A gantry needs a beam that is also the body of its cross axis. Take u from the idle end, v from the screw (rear positive), w from the base. Risers hold it from below with M5 screws at v ±55, u 111, 181, 251 and 1,101, 1,171, 1,241, and 4 mm dowels at v 0, u 116, 256, 1,096 and 1,236. The right riser may stray 0.8 mm along u. Two size 15 rails, 1,240 long with M4 screws every 60, lie at v ±40, w 12. A carriage 121 wide runs between the walls, its wings at w 65. The head twists the beam with 30 N m; a tip 198 ahead should drop less than 0.1 mm. End housings 1,258 apart use M4 screws at (v, w) ±66, 53 and ±62, 6 and dowels at ±66, 41. Three sensors and a cable tray go behind, the tray at v 120. 200 a year.

Twist decides the section. An open channel 140 wide with a 12 floor and 8 walls has a torsion constant near 0.1 million mm⁴. With 30 N m at mid-span and 850 between the nearest screws, the tip would drop about 0.5 mm. The space back to the tray allows a closed cell 50 wide behind the channel. It raises the constant to about 1.1 million, and the drop falls to about 0.04 mm.

Such a shape is only practical as an extrusion, in 6063-T6. Rail seats, a locating shoulder for one rail and both ends are milled in one set-up. The walls stop at 63, 2 below the carriage's wings.

The left riser's dowels enter round holes. Those on the right lie in slots along u, and the screws there pass 6.6 holes, which gives M5 the 0.8 each way. That far off the middle, a bare head would miss the hole's edge on one side, so each of these six screws needs a small steel washer, 5.3 x 9 x 1, in its 11 counterbore.

The cell's top takes the sensors and its rear wall the tray's threads. The front wall has M3 threads for cable clips.

CAD program (CadQuery, mm):

```python
"""X body."""

import cadquery as cq

SIDES = (-1, 1)
PITCH = {4: 0.7}
CLEAR = {5: 5.5, 6: 6.6}
COUNTERBORE = {5: 9.5, 6: 11}
PRESS = -0.02
SLIP = 0.02
SLOT_FLOAT = 1  # how far a dowel may lie off the middle of its slot
FLOOR = 12
SIDE_WALL = 8
PROUD = 0.5  # the thrust pair stands out of its seat, so that the retainer preloads it
SHOULDER_W, SHOULDER_H = 3, 1.5  # the datum rail lies against it
CELL_W, CELL_WALL = 50, 6  # a closed cell along the rear of the X body takes the head's torque
RAIL_W, RAIL_PITCH = 15, 60
LENGTH, WIDTH, WALL_TOP = 1258, 140, 63
RAILS, RAIL_LENGTH = (-40, 40), 1240
NUT_T = 10
MIDDLE, AT, CARRIAGE = 676, 656, 130
FEET_V, POST, OVERRUN = 55, 50, 18
RETAINER_T = 5.5
BUFFER_L = 16
SENSOR_ON_CELL = 104
FLAG_W = 30
RISER_HOLES, RISER_PINS = (425, 495, 565), (420, 560)
FEET = [MIDDLE + s * u for s in SIDES for u in RISER_HOLES]
WIDE_FEET = FEET[len(RISER_HOLES):]  # over the right riser the holes are a size larger
PINS = [(MIDDLE + s * u, 0) for s in SIDES for u in RISER_PINS]
SLOTS = PINS[len(RISER_PINS):]  # the dowels that lie in slots
BACK = WIDTH / 2 + CELL_W
THRUST = LENGTH - PROUD
RANGE = [POST + BUFFER_L + NUT_T + CARRIAGE / 2 - AT, THRUST - RETAINER_T - BUFFER_L - CARRIAGE / 2 - AT]
ENDS = [(s * (WIDTH - SIDE_WALL) / 2, WALL_TOP - 10) for s in SIDES] + [(s * (WIDTH / 2 - 8), FLOOR / 2) for s in SIDES]
END_PINS = [(v, w - 12) for v, w in ENDS[:2]]
low, high = (AT + end + s * FLAG_W / 2 for end, s in zip(RANGE, SIDES))
SENSORS = [low + OVERRUN, high - OVERRUN - 16, high - OVERRUN]
TRAY_SCREWS, TRAY_BOND, TRAY_W = (40, 420, 820, 1220), 900, 10


def holes(body, plane, origin, points, d, depth):
    """The sign of the depth is that of the way along the plane's normal."""
    start = cq.Workplane(plane, origin=origin)
    return body.copyWorkplane(start).pushPoints(points).circle(d / 2).cutBlind(depth)


def tapped(body, plane, origin, points, size, depth, way):
    """Blind threads, with the tap drill three pitches deeper."""
    body = holes(body, plane, origin, points, size, way * depth)
    return holes(body, plane, origin, points, round(size - PITCH[size], 1), way * (depth + 3 * PITCH[size]))


def dowel_slots(body, points, d, depth):
    """Up from the underside, long along x: it holds a dowel of the right riser sideways only, so that the riser may stray along the beam."""
    slots = cq.Workplane("XY").pushPoints(points).slot2D(2 * SLOT_FLOAT + d + SLIP, d + SLIP).extrude(depth)
    return body.cut(slots)


def rounded(body, corners, r):
    """Rounds the long edges at these corners of the section."""
    edges = [body.edges(cq.selectors.NearestToPointSelector((LENGTH / 2, v, w))).val() for v, w in corners]
    return body.newObject(edges).fillet(r)


def body_section():
    inner, datum = WIDTH / 2 - SIDE_WALL, RAILS[0] + RAIL_W / 2
    shoulder = [(datum, FLOOR), (datum, FLOOR + SHOULDER_H), (datum + SHOULDER_W, FLOOR + SHOULDER_H), (datum + SHOULDER_W, FLOOR)]

    def side(v):
        return [(inner, FLOOR), (inner, WALL_TOP), (v, WALL_TOP), (v, 19), (v - 1, 18), (v - 1, 15), (v, 14), (v, 0)]

    return side(BACK) + [(-v, w) for v, w in reversed(side(WIDTH / 2))] + shoulder


rail_count = int(RAIL_LENGTH // RAIL_PITCH) + 1
rail_holes = [LENGTH / 2 + (k - (rail_count - 1) / 2) * RAIL_PITCH for k in range(rail_count)]
inner = WIDTH / 2 - SIDE_WALL

body = cq.Workplane("YZ").polyline(body_section()).close().extrude(LENGTH)
body = rounded(body, [(s * inner, w) for s in SIDES for w in (FLOOR, WALL_TOP)] + [(BACK, 0), (-WIDTH / 2, 0)], 1)
body = rounded(body, [(BACK, WALL_TOP), (-WIDTH / 2, WALL_TOP)], 2)

cell = (
    cq.Workplane("XY")
    .box(LENGTH, CELL_W - CELL_WALL, WALL_TOP - 2 * CELL_WALL, centered=False)
    .edges("|X")
    .fillet(1.5)
    .translate((0, WIDTH / 2, CELL_WALL))
)
body = body.cut(cell)

body = holes(body, "XY", (0, 0, FLOOR), [(u, v) for u in rail_holes for v in RAILS], 4, -FLOOR)
for size, feet in ((5, FEET[:len(RISER_HOLES)]), (6, WIDE_FEET)):
    body = (
        body.copyWorkplane(cq.Workplane("XY", origin=(0, 0, FLOOR)))
        .pushPoints([(u, s * FEET_V) for u in feet for s in SIDES])
        .cboreHole(CLEAR[size], COUNTERBORE[size], 5.5, FLOOR)
    )
for u, inward in ((0, 1), (LENGTH, -1)):
    body = tapped(body, "YZ", (u, 0, 0), ENDS, 4, 11, inward)
    body = holes(body, "YZ", (u, 0, 0), END_PINS, 4 + PRESS, inward * 8)
body = holes(body, "XY", (0, 0, 0), [pin for pin in PINS if pin not in SLOTS], 4 + SLIP, FLOOR)
body = dowel_slots(body, SLOTS, 4, FLOOR)

body = holes(body, "XY", (0, 0, WALL_TOP), [(u, SENSOR_ON_CELL) for u in SENSORS], 3, -CELL_WALL)
body = holes(body, "XZ", (0, -WIDTH / 2, 0), [(u, 24) for u in rail_holes[1::2]], 3, -SIDE_WALL)  # for cable clips and accessories
body = holes(body, "XZ", (0, BACK, 0), [(u, TRAY_W) for u in (*TRAY_SCREWS, TRAY_BOND)], 4, CELL_WALL)

result = body
```
